The lower surface of a rotor blade runs from 930 to 3,750 mm from the mast's axis, while its chord falls from 480 to 215 mm, its thickness from 116 to 28 mm and its pitch by 24°; the pitch axis lies at 28 % of the chord. This part forms that surface for the rotor that has its leading edge toward −y, meets the upper skin at nose and tail, and is bonded to ribs at both ends and at 1,380 mm, a 20 mm web on the pitch axis and, from the middle rib outward, a steel bar of 7.9 kg in the nose and a thin web at 58 % of the chord. The bar hangs in the two skins alone. At 570 rpm this skin must bear its own pull, half the bar's and the air load in rain, and three blades on each of 12 aircraft need 36 a year.

Taper, twist and a curved section together make a surface that cannot be rolled. I stretch-form it from a laser-cut blank and trim it afterwards.

The sheet is 1 mm 5052-H32, which forms well and keeps the weight far out on the blade low. If the skin hung from its root alone, its own pull would be ρω²(R² − r²)/2 = 2,680 × 59.7² × (3.75² − 0.93²)/2 = 63 MPa without taper, and less with it. The bar pulls harder: 7.9 kg × 59.7² × 2.39 m = 67 kN. Half of that on this skin is 34,000 / 460 = 74 MPa at the bar's inner end, where the chord is 460 mm, and makes 137 MPa from both pulls. The alloy yields near 190 MPa, and the web takes part of the load through the bond. But the stiff bar hands over much of its pull near its inner end, and the peak of shear there, in skin and bond, has still to be worked out and tested. The air load comes on top: it bends the blade upward and so stretches this lower skin further. If the web took nothing, 190 − 137 = 53 MPa would be left for it; this bending, with the web's share, has to be worked out before the blade is made.

At the tail the section runs into a thin flat tab, so both skins lie side by side and are glued face to face; a sharp edge would give the adhesive no area. At the nose the skin stops just short of the centre line, and from the middle rib outward the bar ties both skins behind the joint. Inboard of that rib there is no bar, and over 440 mm only the skins' 1 mm edges would be glued together. I therefore ask the designer of the blade's inner parts for a strap of the same sheet inside the nose there, from 940 to 1,378 mm and 20 mm wide on each skin. It fits between the ribs and is bonded to this skin first, then to the upper one as that closes the blade; no blade may be closed without it. The joint would also lie bare on the leading edge, where rain strikes the tip at 59.7 × 3.75 = 224 m/s, so a polyurethane erosion tape 0.3 mm thick covers the whole nose, 30 mm to each side. It weighs 60 g, and half its pull of 0.06 × 59.7² × 2.34 = 500 N adds only 250 / 460 = 0.5 MPa to this skin. It is renewed as it wears, on all three blades of a rotor at once, so that they stay in balance. The bonds' fatigue life has to be tested.

The part in FreeCAD (millimetres):

```python
"""Blade bottom left."""

import math
import FreeCAD as App
import Part
from FreeCAD import Vector

BOND = 0.15
BLADE = [(930, 480, 116, 12), (1350, 462, 84, 7), (2200, 385, 54, -1), (3000, 300, 38, -7), (3750, 215, 28, -12)]
PITCH_AXIS = 0.28
BLADE_SKIN = 1


def sin(a):
    return math.sin(math.radians(a))


def between(a, b, steps):
    return [a + (b - a) * k / steps for k in range(steps + 1)]


def faired(rows, x):
    """The columns of rows at x, on a smooth curve that never overshoots them."""
    k = max(0, min(len(rows) - 2, sum(r[0] <= x for r in rows) - 1))
    rate = lambda i, c: (rows[i + 1][c] - rows[i][c]) / (rows[i + 1][0] - rows[i][0])

    def slope(i, c):
        p, q = rate(max(i - 1, 0), c), rate(min(i, len(rows) - 2), c)
        return 2 * p * q / (p + q) if p * q > 0 else 0

    h = rows[k + 1][0] - rows[k][0]
    t = (x - rows[k][0]) / h
    return [(1 + 2 * t) * (1 - t) ** 2 * rows[k][c] + t * (1 - t) ** 2 * h * slope(k, c) + t * t * (3 - 2 * t) * rows[k + 1][c] + t * t * (t - 1) * h * slope(k + 1, c) for c in range(1, len(rows[0]))]


def solve(f, value, a, b):
    """Where f, which only rises or only falls from a to b, has this value."""
    rises = f(b) > f(a)
    for _ in range(36):
        a, b = ((a + b) / 2, b) if (f((a + b) / 2) < value) == rises else (a, (a + b) / 2)
    return (a + b) / 2


def inside(surface, depth):
    """The surface that lies depth under this one."""
    def under(x, u):
        (y, z), (y0, z0), (y1, z1), (ya, za), (yb, zb) = (surface(x + dx, u + du) for dx, du in ((0, 0), (0, -1e-3), (0, 1e-3), (-0.5, 0), (0.5, 0)))
        run = math.hypot(y1 - y0, z1 - z0)
        ny, nz = (z0 - z1) / run, (y1 - y0) / run
        step = depth * math.hypot(1, (yb - ya) * ny + (zb - za) * nz)
        return y + ny * step, z + nz * step
    return under if depth else surface


def bezier(*poles):
    c = Part.BezierCurve()
    c.setPoles(list(poles))
    return c.toShape()


def curve(point, u0, u1, arcs):
    """A smooth run of edges along point(u)."""
    us, e = between(u0, u1, arcs), (u1 - u0) / arcs / 300
    knots = [(Vector(*point(u)), (Vector(*point(u + e)) - Vector(*point(u - e))) * 50) for u in us]
    return [bezier(a, a + da, b - db, b) for (a, da), (b, db) in zip(knots, knots[1:])]


def lofted(sections, bay=4):
    """A solid through the sections, lofted in bays of a few steps each."""
    faces = [Part.Face(sections[0]), Part.Face(sections[-1])]
    for k in range(0, len(sections) - 1, bay):
        faces += Part.makeLoft(sections[k:k + bay + 1], False, False, False, 8).Faces
    skin = Part.makeCompound(faces)
    skin.sewShape()
    return Part.Solid(skin.Shells[0])


class Shell:
    """A formed skin: the part of a surface between two stations and two rims. rims(x, point) gives the rims' u."""

    def __init__(self, surface, x0, x1, steps, rims, arcs, wall):
        self.surface, self.rims, self.arcs, self.wall = surface, rims, arcs, wall
        self.stations = [x0 + (x1 - x0) * (t - 0.07 * sin(360 * t)) for t in between(0, 1, steps)]  # closer at the ends

    def line(self, x, depth):
        surface = inside(self.surface, depth)
        return curve(lambda u: (x, *surface(x, u)), *self.rims(x, lambda u: surface(x, u)), self.arcs)

    def solid(self):
        sections = []
        for x in self.stations:
            outer, inner = self.line(x, 0), self.line(x, self.wall)
            end = Part.makeLine(outer[-1].Vertexes[-1].Point, inner[-1].Vertexes[-1].Point)
            start = Part.makeLine(inner[0].Vertexes[0].Point, outer[0].Vertexes[0].Point)
            sections.append(Part.Wire([*outer, end, *inner[::-1], start]))
        return lofted(sections)


def foil(nose, tail, thick, wall, u, tab=False):
    """A symmetric aerofoil: u runs from -1 at the tail over the top to 0 at the nose, and on to 1. With a tab, both skins end side by side."""
    s, t = abs(u), u * u
    half = 5 * thick * (0.2969 * s - 0.126 * t - 0.3516 * t ** 2 + 0.2843 * t ** 3 - 0.1036 * t ** 4) * (1 - tab * t ** 16) ** 2 + (wall + BOND) * t
    return nose + (tail - nose) * t, -math.copysign(half, u)


def blade(r, u):
    chord, thick, twist = faired(BLADE, r)
    y, z = foil(-PITCH_AXIS * chord, (1 - PITCH_AXIS) * chord, thick, BLADE_SKIN * 1.03 - BOND / 2, u, True)
    return y, z - y * math.tan(math.radians(twist))


def foil_rims(side, tail, nose):
    """From the seam at the nose to the station that tail(x) gives; side -1 is the upper skin."""
    return lambda x, point: sorted((side * nose(x), solve(lambda u: point(u)[0], tail(x), side * 0.5, side * 1.05)))


BLADE_BOTTOM = Shell(blade, BLADE[0][0], BLADE[-1][0], 20, foil_rims(1, lambda r: blade(r, 1)[0], lambda r: 0.06 / faired(BLADE, r)[1]), 48, BLADE_SKIN)


def make_blade_bottom_left():
    """Erosion tape covers its nose once both skins are bonded."""
    return BLADE_BOTTOM.solid()


result = make_blade_bottom_left()
Part.show(result)
```
